This panel closes the rear top of a cell-culture chamber against 1 kPa of warm, humid gas, between side walls 618 mm apart and from a 10 mm skylight to the rear wall 300 mm behind it; 150 are needed a year. With x from the middle and y forward from the rear wall, M3 screws hold on top a board (x 105, 235; y 200, 270), a supply (x −89, 9; y 223.5, 256.5), a relay (x −83.8, −36.2; y 160), a terminal block (x −250, −130; y 140) and a gas manifold (x 202, 258; y 8, 36), and M12 cable glands stand at (−222, 37), (−195, 37) and (145, 60). The manifold feeds air, carbon dioxide and nitrogen at 2 bar through 4 x 1.5 mm O-rings at x 188, 216 and 244, y 27, and the flows must stay under 30, 30 and 75 l/min.

The panel is a gas wall and a mounting plate at once, so I use 10 mm acrylic, routed to 618 x 300 mm and cemented at its edges. Pressure hardly loads it: 0.75 x 0.001 x (300/10)² = 0.7 MPa.

Sixteen M3 threads must not leak. They are blind, drilled 8.4 mm deep, which leaves 1.6 mm of sheet under each. Only the three gland holes and the gas inlets go through.

The inlets are themselves the flow limiters, which saves separate jets. At 3 bar absolute a hole passes at most about 0.2 l/s per mm² and bar. That caps air at 28 l/min for 1 mm and nitrogen at 72 l/min for 1.6 mm (about 50 after losses in valve and hole), so air and carbon dioxide get 1 mm and nitrogen 1.6 mm.

Each inlet has a seat 7.5 mm across and 1.2 mm deep, which squeezes the 1.5 mm O-ring by a fifth.

The model, in OpenSCAD:

```openscad
// Roof. Here y runs backward and meets the rear wall at 580, so the brief's y is 580 less this one; z is up from the underside.

$fn = 96;
eps = 0.01;

THICK = 10;
THIN = 6;
HALF = 315;
REAR = 580;     // inside of the rear wall
SKYLIGHT = 280; // seam between front and roof
INNER = HALF - THIN;
BLIND_TAP = 7.2; // threads that must not pierce the gas boundary
BLIND_DRILL = 8.4;
PITCH = 0.5; // M3
DUCT_MID = 543;
MANIFOLD_AT = [230, REAR - 2];
JETS = [1, 1, 1.6]; // from a supply of 2 bar: 23 l/min of air, 19 of carbon dioxide, 52 of nitrogen
VALVE_X = [-42, -14, 14];
VALVE_Y = -20;
VALVE_PORT = 5;
MANIFOLD_SCREWS = [for (x = [-28, 28], y = [-34, -6]) [x, y]];
GLAND_X = [-222, -195]; // socket, heater
FAN_GLAND = [145, 520];
BOARD_AT = [170, 345];
BOARD_HOLES = [for (x = [-65, 65], y = [-35, 35]) [x, y]];
SUPPLY_AT = [-40, 340];
SUPPLY_HOLES = [for (x = [-49, 49], y = [-16.5, 16.5]) [x, y]];
RELAY_AT = [-60, 420];
RELAY_HOLES = [[-23.8, 0], [23.8, 0]];
BLOCK_AT = [-190, 440];
BLOCK_HOLES = [[-60, 0], [60, 0]];

function moved(points, by) = [for (p = points) p + by];

GAS_OUTLETS = moved([for (x = VALVE_X) [x, VALVE_Y - VALVE_PORT]], MANIFOLD_AT);
UNIT_SCREWS = concat(
    moved(SUPPLY_HOLES, SUPPLY_AT),
    moved(RELAY_HOLES, RELAY_AT),
    moved(BLOCK_HOLES, BLOCK_AT)
);

module slab(u, v, w) {
    translate([u[0], v[0], w[0]])
        cube([u[1] - u[0], v[1] - v[0], w[1] - w[0]]);
}

module rounds(d, w, points) {
    for (p = points)
        translate([p[0], p[1], w[0]])
            cylinder(d = d, h = w[1] - w[0]);
}

module holes(d, points) {
    rounds(d, [-eps, THICK + eps], points);
}

module blind(d, points, face, tap = BLIND_TAP, drill = BLIND_DRILL) {
    rounds(d, [face - tap, face + eps], points);
    rounds(d - PITCH, [face - drill, face + eps], points);
}

difference() {
    slab([-INNER, INNER], [SKYLIGHT, REAR], [0, THICK]);
    holes(12, concat([for (x = GLAND_X) [x, DUCT_MID]], [FAN_GLAND]));
    for (i = [0 : len(JETS) - 1])
        holes(JETS[i], [GAS_OUTLETS[i]]);
    rounds(7.5, [THICK - 1.2, THICK + eps], GAS_OUTLETS);
    blind(3, concat(
        moved(BOARD_HOLES, BOARD_AT),
        moved(MANIFOLD_SCREWS, MANIFOLD_AT),
        UNIT_SCREWS
    ), THICK);
}
```
